- Front wall of a benchtop robot's frame; 150 a year.
- Datum: x from the centreline, z from the bench.
- Side plates: M4 threads at x ±585, z 60, 335, 610. Base top z 30, with M4 screws from below at x ±300.
- Deck edge: M4 threads at z 281, x −450, −370, −210, −50, 110, 270, 430.
- Six racks slide out between these. Bodies are 140.6 mm wide (leftmost 60.6), with side ribs 5.4 mm wider each side at z 285 to 290. Undersides are at z 262, or 220 for the lanes at x 30 and 350. Ware reaches z 325.
- Door locks: M4 at (±505, 305), (±556, 500).
- Door dampers, 16 mm thick, swing through at x ±491, centres z 128 to 221.
- A thrust block behind (175, 640), held by M4 screws at x 161 and 189, pushes up with 410 N. The force acts 12 mm behind the wall's rear face.
- Users look in between z 404 and 532.
- Screwed to the front with M4: apron at x ±460, z 52 and 192; two hatch covers at x −270 ±95 and 350 ±95, z 58 and 178; guard at x 140 and 240, z 240; window strip at x −480, 0 and 480, z 386.
- Switch box: 4.2 mm screws from behind at x 557, z 88 and 140. Lamp: M8 at (547, 453). Earth lug: M4 at (530, 70), on bare metal at the back.
- Cables pass 28 mm above each door lock and at (557, 114).

This wall is nearly half openings, yet it ties the frame together and takes the thrust. A single 8 mm plate of aluminium 6061-T6, 1,180 × 625 mm, does both. Laser cutting makes the openings at no tooling cost; a jig places the drilled and tapped holes.

Each rack has its own opening, about 1 mm clear at body and ribs and open up to z 328. The webs between the bodies are 17 mm wide and take the deck's screws, so the deck's front edge is held between every pair of racks.

For the view, three windows run from z 398 to 625, parted by 18 mm posts at x −210 and 110. Nothing is fixed to the posts, so they are left undrilled: a 5.5 mm screw hole would take 31% of their width for no use. The second post stands 65 mm from the thrust block. The rail above is 30 mm deep; as a beam fixed at both ends it sees 410 × 56 × 316² / 372² = 16,600 N mm, about 14 MPa. The thrust acts 16 mm behind the plate's middle, so it also twists the rail with 410 × 16 = 6,560 N mm. Even if the near post took all of that in bending, it would add 6,560 / (18 × 8² / 6) = 34 MPa there; the alloy yields at about 240 MPa.

Slots of 126 × 20 mm pass the dampers. Two lower openings of 160 × 110 mm give access to the machinery, and 16 mm holes take the cables.

CAD program (CadQuery, mm):

```python
"""Front frame."""

import cadquery as cq

FLAP_Z = (42, 333)
LAMP_AT = (547, 453)
SWITCH_AT = (557, 114)
CHEEK_X = 606
RIB_X = (-505, -250, 0, 250, 505)
FLAP_STAY_X = RIB_X[-1] - 14
FRAME_X, PLATE, WALL = 580, 8, 10
BASE_Z = 30
DECK_Z = 285
FRONT_Y = 54
POST_X, POST_WIDTH = (-210, 110), 18
LANE, GUIDE_WIDTH, STEM, RIB = 160, 18, 8, 5
BOTTLE_X, REAGENT_X, TIP_X, PROCESS_X, WASTE_X = -410, (-290, -130), 30, 190, 350
SHALLOW = 28
DEEP = 70
LANES = [(BOTTLE_X, LANE / 2, SHALLOW), *((x, LANE, SHALLOW) for x in (*REAGENT_X, PROCESS_X)), (TIP_X, LANE, DEEP), (WASTE_X, LANE, DEEP)]
GUIDE_X = sorted({x + s * pitch / 2 for x, pitch, _ in LANES for s in (-1, 1)})
RACK_Z = DECK_Z + RIB
RAIL_HEIGHT = 16
BEAM = 18
HORN_Z = 626
COLUMN_X = (RAIL_HEIGHT, RAIL_HEIGHT + WALL)
SLIDE_X, SLIDE = COLUMN_X[1] + RAIL_HEIGHT, 16
HEAD = (156, 104)
HEAD_X = SLIDE_X + SLIDE + HEAD[0] / 2
EARTHS = {"wall": [(540, 760), (560, 800)], "base": [(530, 660), (200, 46)], "front": [(530, 70)], "liner": [(200, 70)],
          "cheek": [(230, 900)], "roof": [(540, 755), (540, 380)], "rear": [(510, 730)]}
LOCK_LEAD = 28
PITCH = {3: 0.5, 4: 0.7, 5: 0.8, 6: 1, 8: 1.25}  # metric coarse
CLEAR = {3: 3.4, 4: 4.5, 5: 5.5, 6: 6.6}


def grid(du, dv, at=(0, 0), nu=2, nv=2):
    return [(at[0] + du * (i - (nu - 1) / 2), at[1] + dv * (j - (nv - 1) / 2)) for i in range(nu if du else 1) for j in range(nv if dv else 1)]


BASE_SCREWS = grid(2 * FRAME_X + WALL, 310, (0, 430), nv=3) + grid(600, 0, (0, FRONT_Y + PLATE / 2))
FRONT_SCREWS = grid(2 * FRAME_X + WALL, 275, (0, 335), nv=3)
FINGER_SCREWS = [(x, DECK_Z - PLATE / 2) for x in GUIDE_X]
APRON_SCREWS, HATCH_AT, HATCH_SCREWS = grid(920, 140, (0, 122)), [(-270, 118), (350, 118)], grid(190, 120)
GUARD_SCREWS = grid(100, 0, (PROCESS_X, 240))
STRIP_SCREWS = grid(480, 0, (0, 386), nu=3)
SWITCH_SCREWS = grid(0, 52)
FLAP_LOCKS, HOOD_LOCKS = grid(2 * RIB_X[-1], 0, (0, 305)), grid(2 * (CHEEK_X - 50), 0, (0, 500))
LEAD_HOLES = [SWITCH_AT, *((x, z + LOCK_LEAD) for x, z in FLAP_LOCKS + HOOD_LOCKS)]
STAY_SCREWS = grid(0, 28)
THRUST_AT = (TIP_X + HEAD_X + BEAM / 2, HORN_Z + 14)


def span(u0, u1, v0, v1, r=0):
    """A rectangle between its edges, as thick as the plate."""
    block = cq.Workplane("XZ").moveTo((u0 + u1) / 2, (v0 + v1) / 2).rect(abs(u1 - u0), abs(v1 - v0)).extrude(-PLATE)
    return block.edges("|Y").fillet(r) if r else block


def tapped(body, spots, size, depth):
    """Blind threads from below, drilled three pitches deeper."""
    below = cq.Workplane("XY", origin=(0, 0, BASE_Z)).pushPoints(spots)
    drill = below.circle((size - PITCH[size]) / 2).extrude(depth + 3 * PITCH[size])
    thread = cq.Workplane("XY", origin=(0, 0, BASE_Z)).pushPoints(spots).circle(size / 2).extrude(depth)
    return body.cut(drill).cut(thread)


frame = span(-FRAME_X - WALL, FRAME_X + WALL, BASE_Z, 655, 2)
edges = (-500, *POST_X, 500)
for x0, x1 in zip(edges, edges[1:]):
    frame = frame.cut(span(x0 + POST_WIDTH / 2, x1 - POST_WIDTH / 2, 398, 625, 15))
for x, pitch, height in LANES:
    body, ribs = (pitch - GUIDE_WIDTH) / 2 + 0.5, (pitch - STEM) / 2 + 0.7
    frame = frame.cut(span(x - body, x + body, RACK_Z - height - 3, FLAP_Z[1] - 5, 3))
    frame = frame.cut(span(x - ribs, x + ribs, DECK_Z - 1, RACK_Z + 2))
for x, z in HATCH_AT:
    frame = frame.cut(span(x - 80, x + 80, z - 55, z + 55, 10))

switch = [(SWITCH_AT[0] + u, SWITCH_AT[1] + v) for u, v in SWITCH_SCREWS]
hatches = [(x + u, z + v) for x, z in HATCH_AT for u, v in HATCH_SCREWS]
frame = (
    frame
    .pushPoints(grid(2 * FLAP_STAY_X, 0, (0, 178))).slot2D(126, 20, 90).cutBlind(-PLATE)
    .pushPoints(LEAD_HOLES).hole(16)
    .pushPoints(FRONT_SCREWS + FINGER_SCREWS + FLAP_LOCKS + HOOD_LOCKS + switch).hole(CLEAR[4])
    .pushPoints(APRON_SCREWS + GUARD_SCREWS + STRIP_SCREWS + EARTHS["front"] + hatches).hole(4)
    .pushPoints([(THRUST_AT[0] + v, THRUST_AT[1]) for _, v in STAY_SCREWS]).hole(4)
    .pushPoints([LAMP_AT]).hole(8)
)

result = tapped(frame, [(x, PLATE / 2) for x, _ in BASE_SCREWS if abs(x) < FRAME_X], 4, 11)
```
